Inside a robot's base, eight motor and encoder leads rise into two sockets under a connector plate. The machine shakes all day, and a lead that hangs from its contacts will work them loose. This piece takes the pull instead.

- It is screwed to two M3 stand-offs, 88 mm apart. Datum: the point midway between them.
- Four leads of up to 9 mm rise on each side, 28 mm from the line through the stand-offs, at 8 and 24 mm to either side of the datum.
- Each lead needs its own fixing by an ordinary narrow cable tie.
- The piece goes in through a window 104 mm wide, and there is 47 mm between the two rows of leads.
- A tug on one lead: 50 N.
- No edge may cut a lead.
- Yearly need: 150.

Eight leads need eight tie points between two screws. A flat strip does that, laser cut from 2 mm 5052 sheet and tumbled, because a raw laser edge would chafe the leads.

The strip is 98 × 26 mm, which passes the window with 3 mm at each end. Two rows of four 4 mm holes are spaced 16 mm, so each hole is level with its lead. The rows are 14 apart, which leaves 4 mm of metal between hole and edge for the tie to pull on.

A 50 N tug at mid-span gives at most 50 × 88 / 4 = 1.1 N·m. Across two holes the section has 12 mm³, so it sees 92 MPa, about half the sheet's yield.

Two 3.4 mm holes take the M3 screws, and the corners are rounded to 3 mm.

The part in build123d (millimetres):

```python
"""Cable rail. Hangs between the sockets; each motor and encoder lead is tied to it through a hole, which relieves its contacts"""

from math import cos, radians, sin
from build123d import *

CLEAR = {3: 3.4, 4: 4.5, 5: 5.5, 6: 6.6, 8: 9, 16: 18}
RAIL_W = 98
RAIL_L = 26
RAIL_T = 2
RAIL_SCREW_X = 44
TIE_D = 4
LEAD_PITCH = 16


def polar(radius, angle):
    return radius * cos(radians(angle)), radius * sin(radians(angle))


def ring(radius, count, start=0):
    return [polar(radius, start + 360 * k / count) for k in range(count)]


RAIL_HOLES = ring(RAIL_SCREW_X, 2)
LEAD_X = [LEAD_PITCH * (k - 1.5) for k in range(4)]

with BuildPart() as rail:
    with BuildSketch():
        RectangleRounded(RAIL_W, RAIL_L, 3)
        with GridLocations(LEAD_PITCH, RAIL_L - 3 * TIE_D, len(LEAD_X), 2):
            Circle(TIE_D / 2, mode=Mode.SUBTRACT)
        with Locations(*RAIL_HOLES):
            Circle(CLEAR[3] / 2, mode=Mode.SUBTRACT)
    extrude(amount=RAIL_T)

result = rail.part
```
